One shaft is to serve both the hinges of a powered leg brace and the rope sheaves of its hoist, 320 a year in all. It spans two 6 mm cheeks whose inner faces are 40 mm apart, with 20.03 mm bores, and carries two bearings of 20 mm bore between them; an M20×1 lock nut, 6 mm high, clamps the stack from one side. The worst load is 9 kN, from a rope turning back round a sheave at the winch's peak pull of 4.5 kN. In the hinges, an angle sensor 13 mm across and 14 mm long must sit on the axis at the end away from the nut, with its leads leaving at the nut's end.

The sensor makes the shaft hollow. Its pocket is 13.1 mm wide and 14 mm deep from the head's face, and a 9 mm bore takes the leads out through the threaded end.

That still leaves enough metal. With 4.5 kN at each cheek acting 17 mm from the bearing's middle, the bending moment is 76.5 N·m; over 753 mm³ that is 102 MPa. Type 303 stainless carries it, turns cleanly and needs no plating on a fitted diameter.

A 28 mm head, only 3 mm thick, bears on one cheek. Two flats on it, 24 mm apart, take a spanner: with a smooth round head the shaft would turn with the lock nut, and couldn't be held while that is tightened. Beside the flats, 2 mm of the head's face still bears on the cheek. The seat is 0.012 mm over 20 mm, so the bearings' inner rings sit tight while the shaft still slides through the cheeks. It drops to 20 mm for the thread, which ends 1 mm beyond the nut.

The part in CadQuery (millimetres):

```python
"""Joint shaft."""

import cadquery as cq

JOURNAL = 0.012
CHEEK_IN, CHEEK = 20, 6
CHEEK_OUT = CHEEK_IN + CHEEK
JOINT_SHAFT = 20
SHAFT_HEAD = 3
HEAD_FLATS = 24  # across them, for a spanner
POT_BODY = 13
POT_LENGTH = 14


def make_joint_shaft():
    """Hollow: the potentiometer lies in its head, and the leads leave by the threaded end."""
    head, tip, radius = -CHEEK_OUT - SHAFT_HEAD, CHEEK_OUT + 7, JOINT_SHAFT / 2
    seat = (POT_BODY + 0.1) / 2
    return (
        cq.Workplane("XZ")
        .polyline([
            (seat, head), (14, head), (14, -CHEEK_OUT), (radius + JOURNAL / 2, -CHEEK_OUT),
            (radius + JOURNAL / 2, CHEEK_OUT - 3), (radius, CHEEK_OUT - 2),
            (radius, tip - 0.7), (radius - 0.7, tip), (4.5, tip),
            (4.5, head + POT_LENGTH), (seat, head + POT_LENGTH),
        ])
        .close()
        .revolve(360, (0, 0, 0), (0, 1, 0))
        # only the head is wide enough to be cut
        .intersect(cq.Workplane("XY").box(HEAD_FLATS, 2 * HEAD_FLATS, 3 * HEAD_FLATS))
    )


result = make_joint_shaft()
```
